- Fixes the flexible cup of a strain wave gear to a robot arm's hub, and carries the inner bearing of the gear's input shaft.
- Datum: the inside face of the cup's boss, positive toward the gear's open end.
- Cup: boss 52 mm across and 3.2 mm thick, 26 mm bore, eight holes for M8 on a 40 mm circle. Outside the boss the thin wall must flex freely.
- Behind it: a 0.2 mm friction shim (friction 0.5), then the aluminium hub with a 26 mm bore 4 mm deep and eight M8 threads.
- Bearing: 12 × 21 × 5, from +8.4 to +13.4, free to move endwise.
- The shaft's end screw, with a 15 mm washer, spins below the bearing down to +2.2.
- The gear's input hub, 31.4 mm across, begins at +14.4.
- Torque through the joint: 400 N·m peak. Runs in grease.
- 300 a year.

Eight M8 screws must hold 400 N·m by friction: 400 / 0.020 = 20 kN at the circle, so with the shim each screw has to press with 5 kN. A steel ring under the heads spreads that over the cup's thin boss. It is turned from C45, drilled and blackened.

The flange is 52 mm across, like the boss, and 4 mm thick. A 25.96 mm spigot passes through cup and shim and 2.8 mm into the hub, which centres all three.

The bearing's housing is 26.5 mm across, because 13 mm heads on a 40 mm circle leave 27 mm. Its seat is 21.02 mm and 6 mm deep, so the 5 mm bearing can float by 1 mm. Below it a 19 mm recess leaves 1 mm under the spinning screw head. The housing ends at +13.4, 1 mm short of the gear's hub.

CAD program (FreeCAD, mm):

```python
"""J2 flexspline clamp. The datum, the inside face of the cup's boss, lies at z = -7.6."""

import math
import FreeCAD as App
import Part
from FreeCAD import Vector

DOWN = Vector(0, 0, -1)
FIT = 0.04  # play of a pilot in its bore
SLIP = 0.02
FLOAT = 1  # between a floating bearing and the shoulder behind it
M8_CLEAR = 9
M5_HEAD = 5

# the flexspline
deep, boss, boss_high, bore, hub_high = 23.8, 52, 3.2, 26, 6.2

# the joint
seat = 13
clamp, clamp_boss = 4, 26.5
tail_od, tail_wide = 21, 5  # 6801
washer_high = 1.2  # ISO 7093
pcd, count = 40, 8  # the cup's screws
web = seat - deep  # where the flexspline bears on the hub


def polar(r, angle):
    return r * math.cos(math.radians(angle)), r * math.sin(math.radians(angle))


def broken(profile, size=0.4):
    """The profile with a chamfer on each outside corner."""
    points = [Vector(d / 2, 0, z) for d, z in profile]
    out = []
    for p, q, r in zip(points[-1:] + points, points, points[1:] + points[:1]):
        if q.x > 0 and (q - p).cross(r - q).y < 0:
            out += [q + (p - q).normalize() * size, q + (r - q).normalize() * size]
        else:
            out.append(q)
    return out


# Centres the flexspline on the hub, spreads its screws' load and holds the input shaft's tail bearing.
top = seat - hub_high - 1
low = web + boss_high
od = tail_od + SLIP
floor = top - tail_wide - FLOAT  # the tail bearing floats
recess = floor - washer_high - M5_HEAD  # for the head of the shaft's tail screw
edge = 0.4

# (diameter, height) corners, anticlockwise
profile = [(0, web - 3), (bore - FIT, web - 3), (bore - FIT, low), (boss, low), (boss, low + clamp), (clamp_boss, low + clamp), (clamp_boss, top),
           (od, top), (od, floor), (round(od) - 2, floor), (round(od) - 2, recess), (0, recess)]
points = broken(profile, edge)
face = Part.Face(Part.makePolygon(points + points[:1]))
part = face.revolve(Vector(0, 0, 0), Vector(0, 0, 1), 360)

screws = []
for k in range(count):
    x, y = polar(pcd / 2, 360 * k / count)
    screws.append(Part.makeCylinder(M8_CLEAR / 2, clamp + 1, Vector(x, y, low + clamp + 0.5), DOWN))

result = part.cut(screws)
Part.show(result)
```
